In the oil cylinder that balances a robot's shoulder, a piston slides 198 mm in a ground steel bore of 63 mm and passes the oil's force to the rod. The rod's end is the datum: an M27×2 thread runs for 29 mm, a relief follows, and a shoulder stands at 34 mm. Beyond that the rod is 36 mm across, with an O-ring groove from 38 to 41.5 mm, 32 mm across at its floor, for a ring 2.5 mm thick. At full stroke the cylinder's end face comes to 35 mm beyond the shoulder. Oil on the shoulder's side pushes the piston toward the rod's end with up to 58 kN, with air on the other side; the lip seal to be used fits a 55 mm groove floor and is 6.4 mm wide. Quantity: 400 a year.

Cast iron slides well on a ground steel bore, so the piston guides itself and needs no separate wear ring. It is turned from continuous-cast bar to 62.9 mm, 0.1 mm under the bore.

The oil tries to push the piston off the rod, so the thread takes the full force. The iron's threads fill 7/8 of the pitch where they would shear. Over about 28 mm of engagement, 58 kN / (7/8 × π × 27 × 28) is 28 MPa in shear, low enough for iron. The M27×2 thread is 34 mm deep and ends at a step that meets the rod's shoulder.

Past the step, a 36 mm bore runs on for 12 mm. It covers the rod's O-ring, which closes the leak path along the thread. The O-ring stands 37 mm across, and a 0.5 mm chamfer would open the bore's mouth to only 37 mm too, so the edge could cut the ring as the piston is screwed on. The mouth therefore has a lead-in 2.75 mm deep at 20° to the axis, which opens it to 38 mm and still leaves 1.75 mm of plain bore past the O-ring groove. This makes the piston 46 mm long and leaves about 23 mm to the end face at full stroke.

The seal groove is 55 mm across at its floor and 8 mm wide, so the lip seal has room to move. It lies over the threaded part, where 14 mm of iron remains beneath it.

The model, in build123d:

```python
"""Piston."""

import math
from build123d import *

LEAD_IN, RING_LEAD_IN = 0.8, 2  # only for bores cut as features; this piston has none, and its bore's mouth gets RING_CONE
CYLINDER_D = 63
ROD_D = 36
PISTON_L = 46
ROD_THREAD = 27


def polar(r, angle):
    return r * math.cos(math.radians(angle)), r * math.sin(math.radians(angle))


ADD, CUT = Mode.ADD, Mode.SUBTRACT


def outline(plane, corners):
    """A sketch through corners (u, v), or (u, v, radius) where one is rounded."""
    with BuildSketch(plane) as sketch:
        Polygon(*[c[:2] for c in corners], align=None)
        for u, v, radius in (c for c in corners if len(c) == 3 and c[2]):
            fillet(sketch.vertices().sort_by_distance((u, v, 0))[0], radius)
    return sketch.sketch


def oblong(w, h, radius=0, u=0, v=0):
    return [(u + a * w / 2, v + b * h / 2, radius) for a, b in ((-1, -1), (1, -1), (1, 1), (-1, 1))]


def pear(plane, r0, distance, r1):
    """A sketch round two circles, the second at that distance along x."""
    angle = math.degrees(math.acos((r0 - r1) / distance))
    (u0, v0), (u1, v1) = polar(r0, angle), polar(r1, angle)
    with BuildSketch(plane) as sketch:
        with BuildLine():
            ThreePointArc((u0, v0), (-r0, 0), (u0, -v0))
            Line((u0, -v0), (distance + u1, -v1))
            ThreePointArc((distance + u1, -v1), (distance + r1, 0), (distance + u1, v1))
            Line((distance + u1, v1), (u0, v0))
        make_face()
    return sketch.sketch


def prism(plane, corners, height, mode=ADD, taper=0):
    extrude(outline(plane, corners), height, dir=plane.z_dir, taper=taper, mode=mode)


def turned(profile, plane=Plane.XY, mode=ADD):
    """Revolves corners (r, z) about the plane's normal."""
    revolve(outline(Plane(plane.origin, plane.x_dir, -plane.y_dir), profile), Axis(plane.origin, plane.z_dir), mode=mode)


def disc(d, z0, z1, plane=Plane.XY, mode=ADD, hole=0):
    turned([(hole / 2, z0), (d / 2, z0), (d / 2, z1), (hole / 2, z1)], plane, mode)


def lead_in(f):
    """Width of the chamfer at a bore's mouth, and its angle to the bore."""
    return (RING_LEAD_IN, 30) if f.sealed else (LEAD_IN, 45)


def pilot_hole(f):
    """Diameter and depth of the hole that is drilled before a tap or reamer."""
    return (round(f.d - f.pitch + 0.01, 1), f.depth + 2 * f.pitch) if f.kind == "tap" else (f.d - 0.3, f.depth + f.beyond)


def cutter(f):
    """What a feature takes away, about its own point."""
    r = f.d / 2
    with BuildPart() as part:
        if f.kind == "pad":
            prism(Plane.XY.rotated((0, 0, f.turn)), oblong(*f.size, r), f.above)
        elif f.kind == "key":
            extrude(pear(Plane(Rot(0, 0, f.turn + 90) * Pos(r - f.size[1] / 2, 0)), r, f.size[1] - f.d, r), f.above)
        elif f.kind == "bore" and f.mouth:
            disc(f.d, -f.depth, 0)
        elif f.kind == "bore":
            width, angle = lead_in(f)
            turned([(0, -f.depth), (r, -f.depth), (r, -width / math.tan(math.radians(angle))), (r + width, 0), (0, 0)])
        elif f.kind in ("tap", "ream"):
            d, depth = pilot_hole(f)
            turned([(0, -depth - 0.18 * d), *dict.fromkeys([(d / 2, -depth), (d / 2, -f.depth)]), (r, -f.depth), (r, 0), (0, 0)])
        elif f.kind == "drill":
            turned([(0, -f.depth - 0.18 * f.d), (r, -f.depth), *([(r, r - f.mouth / 2), (f.mouth / 2, 0)] if f.mouth else [(r, f.above)]), (0, f.above)])
        else:
            disc(f.d, 0, f.above, hole=f.inner)
    return part.part.solid()


def machine(features):
    for f in features:
        tool = cutter(f)
        add([place * tool for place in f.at.places()], mode=CUT, clean=False)


def shaft(z, *steps, bores=((0, 0),), edge=0.5):
    """The section of a turned piece that starts at z. Steps are (diameter, up to z), chamfered wherever they end in the open; bores are (diameter, from z)."""
    corners, sizes = [], [0, *(d for d, _ in steps), 0]
    start = z
    for before, (d, end), after in zip(sizes, steps, sizes[2:]):
        corners += [(d / 2 - edge, z), (d / 2, z + edge)] if d - before > 4 * edge else [(d / 2, z)]
        corners += [(d / 2, end - edge), (d / 2 - edge, end)] if d - after > 4 * edge else [(d / 2, end)]
        z = end
    starts = [start, *(s for _, s in bores[1:]), z]
    inside = [(d / 2, s) for k, (d, _) in enumerate(bores) for s in starts[k:k + 2]]
    if inside[0][0]:
        inside[:1] = [(inside[0][0] + edge, start), (inside[0][0], start + edge)]
    if inside[-1][0]:
        inside[-1:] = [(inside[-1][0], z - edge), (inside[-1][0] + edge, z)]
    return corners + inside[::-1]


ROD_TAIL = 34
RING_CONE_L, RING_CONE_ANGLE = 2.75, 20  # lead-in for the rod's O-ring, which stands 37 across
RING_CONE = RING_CONE_L * math.tan(math.radians(RING_CONE_ANGLE))
PISTON = shaft(0, (CYLINDER_D - 0.1, PISTON_L), bores=[(ROD_THREAD, 0), (ROD_D, ROD_TAIL)])
PISTON[4:6] = [(ROD_D / 2 + RING_CONE, PISTON_L), (ROD_D / 2, PISTON_L - RING_CONE_L)]  # in place of the 0.5 chamfer at the bore's mouth
PISTON_GROOVES = [(55, 16, 24)]  # diameter, from, to
profile = PISTON
features = ()
grooves = PISTON_GROOVES

with BuildPart() as part:
    turned(profile, Plane.XY.rotated((0, 0, 180)))
    for d, z0, z1 in grooves:
        disc(2 * d, z0, z1, Plane.XY.rotated((0, 0, 180)), CUT, d)
    machine(features)

result = part.part
```
